Two lifts on a moving carriage work behind a slot that UVC shines through. This part closes the left and rear of their space, so that neither light nor air passes into the instrument.

Datum: left front corner of the carriage plate's underside; x right, y back, z up.
- Carriage plate, z 0 to 8, and motor plate, z 293.5 to 301.5: left edges at x 0, M3 threads at y 17, z 4 and 297.5. Their rear edges are at y 102 and y 144.
- Shutter in front, at y 0.
- Column closes the right side: rear edge at y 103, x 62 to 72, M3 threads at x 67, z 69.5 and 209.5. A sensor flag covers that edge up to z 29.
- Parts inside come to x 11 and y 100.
- A fixed stop pin, up to z 6, meets the carriage plate's left edge at y 79 to 85.
- No load but its own weight.
- 300 a year.

Two sides are open, so one sheet with a single fold closes them: a left wall about 104 mm deep and a rear wall 73 mm wide. The left wall lies outside the plates' edges and the rear wall behind the column, which leaves the lifts their room. The motor plate runs on over the rear wall, which ends 0.3 mm under it.

Steel sheet of 1 mm is enough, as nothing loads it. It is laser-cut, folded and powder coated matt black, because bare metal would reflect the ultraviolet from wall to wall and out at the gaps.

The left wall laps the edges of both plates and is screwed there, which closes the joint at the top and the front half of the one below. The lower lap ends at y 47. If it ran on, it would be caught between the carriage plate and the stop pin at y 79. From there to y 90 the sheet starts at z 8, 2 mm above the pin. Behind y 90, clear of the pin, it runs down to z 1.

The rear wall is screwed to the column's edge. Its lower corner is cut out to z 30.5, so that it passes the sensor flag.

The rear wall stands 1 mm behind the carriage plate's edge. If it ended above the plate, it would leave a slit 1 mm wide and about 61 mm long. So it too runs down to z 1, from the fold to the cut-out, and black EPDM foam tape of 1.5 mm on its inside fills the 1 mm. This tape starts at y 101 on the left wall, goes round the fold and on to the column, and then up beside the column to z 35. It stands 1 mm past the cut-out's edge, so that it is pressed against the column and closes the 0.5 mm that the cut-out leaves there.

The same tape closes the other gaps. Slits of 0.3 mm lie between the left wall and the shutter, 285 mm high, and between the rear wall and the motor plate, 62 mm long. Tape inside these two edges stands 0.8 mm past them and is pressed against the shutter and the motor plate. The upper strip runs on round the fold to y 96, where the left wall laps the motor plate.

Between y 47 and 90 the left wall's foot only meets the carriage plate edge to edge. Tape that stood below the foot would catch on the plate as the cover is slid in from the left. It is therefore stuck on top of the plate, from y 45 to 102 and 0.8 mm past the left edge, and the wall presses it back.

The cover is slid in 1 mm behind and 1 mm below its place, then pushed forward and up and screwed on, so that its tape isn't dragged along the plates. The strip along the front edge is stuck on after that, before the shutter is fitted. It is cut 1 mm too long, so that it is pressed between the two plates.

CAD program (build123d, mm):

```python
"""Lift cover. The brief's datum lies at (-30, 153, 60.5) in this program.

The screw list is the whole product's, and its remarks concern other parts; only the cover screws are used here.
"""

from build123d import *

REAR = 381
WALL = 4
RECESS_Y = (12, 21)
NOSE = (-29, 307)
FASCIA_TILT = 8
SCREEN_X = 74
SCREEN_UP = 57.5
BASE_Z = 38.5
BASE_T = 6
FLOOR = BASE_Z + BASE_T
PANEL_T = 1.5
PANEL_X = 168
PANEL_Y = REAR - 2
HINGE_X = 123
HINGE_Y = 13
HINGE_Z = 41.5
DOOR_T = 6
DOOR_FACE = -3.5
DROOP = 2
DOOR_BACK = DOOR_FACE - DOOR_T
LEAF_T = 2.5
ROOF = 325
BACK = 148
DECK = 102
NEST_X = (-70, 70)
NEST_Y = 84
LOCATOR_H = 16.5
PITCH = 9
HEATED = [x + (column - 6.5) * PITCH for x in NEST_X for column in (1, 6, 7, 12)]
STRIP_Z = 83
POSTS = [(x, y) for x in (-140.5, 0, 140.5) for y in (34.5, 125)]
UV_AT = (0, 44, ROOF)
LED_AT = (-45, 61, ROOF)
FILTER_AT = (50, 99)
FILTER_L = 200
FILTER_H = 20
PLENUM_H = 22
DUCT_T = 3
FAN_X = 45
CARRIAGE_X = -22.5
FRAME_T = 6.5
COMB_TOP = 214
ROD_BOTTOM = 268.5
YOKE_Y = 131
YOKE_T = 8
SLIDE_T = 7
SLIDE_Y = YOKE_Y + YOKE_T
SCREW_X = 6
SCREW_Y = (175, 225)
RAIL_Y = 200
TRAVERSE_Z = 92
PLATE_T, COLUMN_X, COLUMN_Y, HEAD_Z, BRACKET_X = 8, (32, 42), (152, 256), 354, 95
LIFT_X, LIFT_Y, LIFT_H, LIFT_Z = (-15.5, 16), (SLIDE_Y + SLIDE_T, 240), 35, (174, 292.5)
PLATE_X = (-30, 45)
SHIM_T = 1
BLOCK_X, GUIDE_Y, PORTAL_X, PORTAL_Y, STEEL_T = 15, 280, 174, (260, 298), 3


class Rail:
    def __init__(self, *sizes):
        self.w, self.h, self.pitch, self.block_w, self.block_l, self.block_h, self.across, self.along, self.tapped = sizes


MGN12, MGN15 = Rail(12, 8, 25, 27, 34.7, 13, 20, 15, 3.5), Rail(15, 10, 40, 32, 58.8, 16, 25, 25, 4)
CARRIAGE_Z, PORTAL_Z = FLOOR + MGN15.block_h, HEAD_Z - SHIM_T - MGN12.block_h
COLUMN_Z = CARRIAGE_Z + PLATE_T
BOARD_T = 1.6
STANDOFF = 10
BOARD_HOLES = [(x, y) for x in (-95, 0, 95) for y in (-50, 50)]
SUPPLY_AT = (-40, 128)
EARTH_AT = (115, 170)
BOND_AT = (145, 330, FLOOR)
UP, DOWN, FORE, AFT, LEFT, RIGHT = Rot(), Rot(180, 0, 0), Rot(90, 0, 0), Rot(-90, 0, 0), Rot(0, -90, 0), Rot(0, 90, 0)
HANG = (Align.CENTER, Align.CENTER, Align.MAX)
STAND = (Align.CENTER, Align.CENTER, Align.MIN)
CUT = Mode.SUBTRACT


def grid(xs, ys, zs, way=UP):
    return [Pos(x, y, z) * way for x in xs for y in ys for z in zs]


def on(places, spots):
    return [place * spot for place in places for spot in spots]


def square(a, b, z, way=UP):
    return grid((-a / 2, a / 2), (-b / 2, b / 2), [z], way)


CARRIAGE = Pos(CARRIAGE_X, 0, 0)
DOOR = Pos(0, HINGE_Y, HINGE_Z) * Rot(DROOP, 0, 0)
FACE = Pos(0, *NOSE) * Rot(90 - FASCIA_TILT, 0, 0)
SCREEN = FACE * Pos(SCREEN_X, SCREEN_UP)
BOARD = Pos(-30, PANEL_Y + PANEL_T - STANDOFF, 270) * FORE
LIFTS = [CARRIAGE * Pos(0, 0, z) for z in LIFT_Z]
YOKES = [CARRIAGE * Pos(0, 0, COMB_TOP) * Rot(0, 180, 0), CARRIAGE * Pos(0, 0, ROD_BOTTOM)]
HINGES = [Pos(x, HINGE_Y, HINGE_Z) for x in (-HINGE_X, HINGE_X)]
STRIPS = [Pos(x, NEST_Y, STRIP_Z) for x in HEATED]
FILTER, DUCT = Pos(*FILTER_AT, ROOF), Pos(*FILTER_AT, ROOF + 1)
FAN = DUCT * Pos(FAN_X, 0, PLENUM_H)
MOTORS = [*(CARRIAGE * Pos(SCREW_X, y, HEAD_Z + PLATE_T) * DOWN for y in SCREW_Y), Pos(BRACKET_X + STEEL_T, RAIL_Y, TRAVERSE_Z) * LEFT]
NUT_SEATS = [Pos(SCREW_X, y, 0) * Rot(0, 0, turn) * DOWN for y, turn in zip(SCREW_Y, (45, -45))]
NUTS = [*(lift * seat for lift, seat in zip(LIFTS, NUT_SEATS)), CARRIAGE * Pos(COLUMN_X[1], RAIL_Y, TRAVERSE_Z) * RIGHT]
BLOCKS = [*(lift * Pos(COLUMN_X[0], RAIL_Y, LIFT_H / 2) * LEFT for lift in LIFTS), CARRIAGE * Pos(BLOCK_X, GUIDE_Y, PORTAL_Z)]
LONG_BLOCK = CARRIAGE * Pos(BLOCK_X, RAIL_Y, FLOOR)
RAILS = [CARRIAGE * Pos(COLUMN_X[0], RAIL_Y, 226.5) * LEFT, Pos(15, GUIDE_Y, PORTAL_Z), Pos(10, RAIL_Y, FLOOR)]
RAIL_HOLES = range(-100, 101, MGN15.pitch), (-50, 0, 50), (-60, 20, 60)
LIFT_FLAG = Pos(26, LIFT_Y[1], LIFT_H / 2) * AFT * Rot(0, 0, 180)
FLAGS = [*(lift * LIFT_FLAG for lift in LIFTS), CARRIAGE * Pos(sum(COLUMN_X) / 2, COLUMN_Y[1], FLOOR + 6) * AFT * Rot(0, 0, -90)]
SENSORS = [*(lift * Pos(COLUMN_X[0], LIFT_Y[1] + 0.5, LIFT_H / 2 + 5) * LEFT for lift in LIFTS), CARRIAGE * Pos(COLUMN_X[0] - 6.5, COLUMN_Y[1] + 0.5, FLOOR)]
SUPPLY = Pos(SUPPLY_AT[0], PANEL_Y, SUPPLY_AT[1]) * FORE
EARTH = Pos(EARTH_AT[0], PANEL_Y + PANEL_T, EARTH_AT[1]) * FORE
LUGS = [*on([EARTH], grid([0], [0], (2, 6, 6.8))), Pos(BOND_AT) * Pos(0, 0, 0.5)]  # the mains earth lies first, under a nut of its own
CLIPS = [CARRIAGE * Pos(-20, 270, HEAD_Z + PLATE_T), Pos(-125, GUIDE_Y, PORTAL_Z)]


class Screws:
    def __init__(self, kind, d, length, spots):
        self.kind, self.d, self.length, self.spots = kind, d, length, spots


CAP, BUTTON, SUNK, PAN, SHOULDER, THUMB = "ISO4762", "ISO7380", "ISO10642", "TAPPING", "shoulder screw", "knurled thumb screw"
SCREWS = {
    "Hood screw": Screws(BUTTON, 4, 12, grid((-197, 197), (70, 245), [BASE_Z], DOWN)),
    "Fascia screw": Screws(PAN, 3.5, 16, grid((-164, 164), [RECESS_Y[1] + WALL], [365], AFT) + grid([-50], [RECESS_Y[1] + WALL], (355, 405), AFT)),
    "Screen screw": Screws(PAN, 2.9, 9.5, on([SCREEN], square(176, 80, -14.5, DOWN))),
    "Hinge screw": Screws(BUTTON, 3, 8, on(HINGES, grid((-18, 0, 18), [11], [FLOOR + LEAF_T - HINGE_Z]))),
    "Leaf screw": Screws(BUTTON, 3, 6, on([DOOR * Pos(x, 0) for x in (-HINGE_X, HINGE_X)], grid((-18, 0, 18), [-11], [DOOR_BACK - LEAF_T], DOWN))),
    "Handle screw": Screws(SUNK, 3, 8, on([DOOR], grid((-150, 0, 150), [-216.5], [DOOR_BACK - 3.5], DOWN))),
    "Post screw": Screws(CAP, 3, 14, [Pos(x, y, BASE_Z) * DOWN for x, y in POSTS]),
    "Locator screw": Screws(CAP, 3, 45, [Pos(x, y, DECK + LOCATOR_H - 4.5) for x, y in POSTS]),  # tightened with a gauge plate in each nest and the rods lowered into it
    "Strip screw": Screws(SHOULDER, 3, 5, on(STRIPS, grid([0], (-2 * PITCH, 2 * PITCH), [0], DOWN))),
    "Liner screw": Screws(BUTTON, 4, 6, grid((-179, 179), (50, 130), [FLOOR + 1])),
    "Wall screw": Screws(BUTTON, 4, 6, grid((-155, 155), [BACK + 11], [FLOOR + 1])),
    "Roof screw": Screws(BUTTON, 4, 6, grid((-154, 154), [BACK - 10], [ROOF + 2])),
    "Fan screw": Screws(PAN, 3.5, 13, [FAN * Pos(47 * s, -18 * s, 3) for s in (-1, 1)]),
    "Duct screw": Screws(BUTTON, 4, 8, on([DUCT], square(FILTER_L + 16, 40, DUCT_T))),
    "Filter screw": Screws(THUMB, 4, 25, on([FILTER], grid((8 - FILTER_L / 2, FILTER_L / 2 - 8), [0], [-FILTER_H], DOWN))),  # undone by hand in the chamber
    "Lamp screw": Screws(BUTTON, 3, 6, on([Pos(UV_AT), Pos(LED_AT)], grid((-70, 70), [0], [1]))),
    "Frame screw": Screws(CAP, 3, 14, on(YOKES, grid((-72, -20, 20, 72), [YOKE_Y - 8], [FRAME_T / 2], FORE))),
    "Yoke screw": Screws(CAP, 4, 10, on(YOKES, [Pos(x, YOKE_Y + 4, z) * FORE for x, z in ((-9.5, 9.5), (0, 15), (9.5, 9.5))])),
    "Slide screw": Screws(CAP, 3, 14, on(LIFTS, grid((-9, 3), [SLIDE_Y], [8], FORE))),
    "Buffer screw": Screws(CAP, 3, 40, [LIFTS[1] * Pos(-3, LIFT_Y[0] + 5.5, LIFT_H - 3.5)]),
    "Lift screw": Screws(CAP, 3, 35, on(BLOCKS[:2], square(MGN15.along, MGN15.across, COLUMN_X[0] - LIFT_X[0]))),
    "Guide screw": Screws(CAP, 3, 8, on(BLOCKS[2:], square(MGN12.along, MGN12.across, MGN12.block_h + 5))),
    "Carriage screw": Screws(CAP, 3, 8, on([LONG_BLOCK], square(MGN15.along, MGN15.across, MGN15.block_h + 5))),
    "Column screw": Screws(CAP, 5, 20, on([CARRIAGE], grid([sum(COLUMN_X) / 2], (165, 235), [CARRIAGE_Z], DOWN))),
    "Head screw": Screws(CAP, 5, 20, on([CARRIAGE], grid([sum(COLUMN_X) / 2], (175, 235), [HEAD_Z + PLATE_T]))),
    "Lift rail screw": Screws(CAP, 3, 14, on(RAILS[:1], grid(RAIL_HOLES[0], [0], [MGN15.h - 4.5]))),
    "Guide rail screw": Screws(CAP, 3, 8, on(RAILS[1:2], grid(RAIL_HOLES[1], [0], [MGN12.h - 4.5]))),
    "Base rail screw": Screws(CAP, 3, 10, on(RAILS[2:], grid(RAIL_HOLES[2], [0], [MGN15.h - 4.5]))),
    "Motor screw": Screws(CAP, 3, 8, on(MOTORS[:2], square(31, 31, 4.5))),  # NEMA 17
    "Traverse screw": Screws(CAP, 3, 6, on(MOTORS[2:], square(31, 31, STEEL_T))),  # NEMA 17
    "Nut screw": Screws(CAP, 3, 10, on(NUTS, grid([0], (-9.5, 9.5), [3.5]))),  # the nuts float 0.5, and are tightened when run up to their motors
    "Flag screw": Screws(BUTTON, 3, 6, on(FLAGS, grid((25, 35), [0], [1]))),
    "Sensor screw": Screws(CAP, 3, 8, on(SENSORS, grid([0], (-9.5, 9.5), [3]))),
    "Shutter screw": Screws(BUTTON, 3, 6, on([CARRIAGE], grid((-1, 35), [COLUMN_Y[0]], (CARRIAGE_Z + PLATE_T / 2, HEAD_Z + PLATE_T / 2), FORE))),
    "Cover screw": Screws(BUTTON, 3, 6, on([CARRIAGE], grid([PLATE_X[0] - 1], [170], (CARRIAGE_Z + PLATE_T / 2, HEAD_Z + PLATE_T / 2), LEFT)
                                           + grid([sum(COLUMN_X) / 2], [COLUMN_Y[1] + 1], (130, 270), AFT))),
    "Clip screw": Screws(BUTTON, 3, 6, on(CLIPS, [Pos(10, 0, 1.5)])),
    "Portal screw": Screws(CAP, 5, 8, grid((-PORTAL_X - 16, PORTAL_X + 16), (PORTAL_Y[0] + 8, PORTAL_Y[1] - 8), [FLOOR + STEEL_T])),
    "Bracket screw": Screws(CAP, 5, 8, grid([BRACKET_X + 22], (RAIL_Y - 27, RAIL_Y + 27), [FLOOR + STEEL_T])),  # beside the motor
    "Panel screw": Screws(BUTTON, 4, 8, grid((7 - PANEL_X, PANEL_X - 7), [PANEL_Y + PANEL_T], (75, 235, 400), AFT)),
    "Supply screw": Screws(BUTTON, 4, 6, on([SUPPLY], square(150, 50, -PANEL_T, DOWN))),
    "Earth screw": Screws(CAP, 4, 6, [LUGS[3] * Pos(0, 0, 0.8)]),
    "Board screw": Screws(BUTTON, 3, 6, [BOARD * Pos(x, y, BOARD_T) for x, y in BOARD_HOLES]),
}
CLEARANCE = {2.9: 3.4, 3: 3.4, 3.5: 4, 4: 4.5, 4.2: 4.5, 5: 5.5}


def block(xs, ys, zs, mode=Mode.ADD):
    with Locations((min(xs), min(ys), min(zs))):
        Box(max(xs) - min(xs), max(ys) - min(ys), max(zs) - min(zs), align=Align.MIN, mode=mode)


def bore(spots, d, depth, place=UP, align=HANG):
    with Locations(*on([place.inverse()], spots)):
        Cylinder(d / 2, depth, align=align, mode=CUT)


def clear(*names, place=UP, sunk=0):
    for s in map(SCREWS.get, names):
        bore(s.spots, CLEARANCE[s.d], s.length, place)
        if sunk:
            bore(s.spots, 1.5 * s.d + 2, sunk, place, STAND)


def prism(face, axis, span, mode=Mode.ADD):
    """Extrudes an outline in y, z along X; in x, z along Y; in x, y along Z."""
    plane, way = {"X": (Plane.YZ, Vector(1, 0, 0)), "Y": (Plane.XZ, Vector(0, 1, 0)), "Z": (Plane.XY, Vector(0, 0, 1))}[axis]
    extrude(Pos(way * span[0]) * (plane * face), span[1] - span[0], dir=way, mode=mode)


def folded(t, *points):
    """The section of a sheet about its middle line, bent to an inner radius of one thickness."""
    with BuildSketch() as sketch:
        with BuildLine():
            FilletPolyline(*points, radius=1.5 * t)
        trace(line_width=t)
    return sketch.face()


x, front, back = PLATE_X[0] - 0.5, COLUMN_Y[0] + 1.3, COLUMN_Y[1] + 0.5
with BuildPart() as p:
    prism(folded(1, (x, front), (x, back), (COLUMN_X[1], back)), "Z", (CARRIAGE_Z + 1, HEAD_Z - 0.3))  # foam tape fills the 1 behind the carriage plate
    block((x - 1, x + 1), (front - 1, 243), (CARRIAGE_Z, COLUMN_Z), CUT)  # passes the stop pin
    block((x - 0.5, x + 0.5), (front, back - 6), (COLUMN_Z, HEAD_Z + PLATE_T))  # laps the motor plate
    block((x - 0.5, x + 0.5), (front, RAIL_Y), (CARRIAGE_Z, COLUMN_Z))
    block((COLUMN_X[0] - 0.5, COLUMN_X[1]), (back - 1, back + 1), (CARRIAGE_Z, 91), CUT)  # for the traverse's flag
    clear("Cover screw", place=CARRIAGE)

result = p.part
```
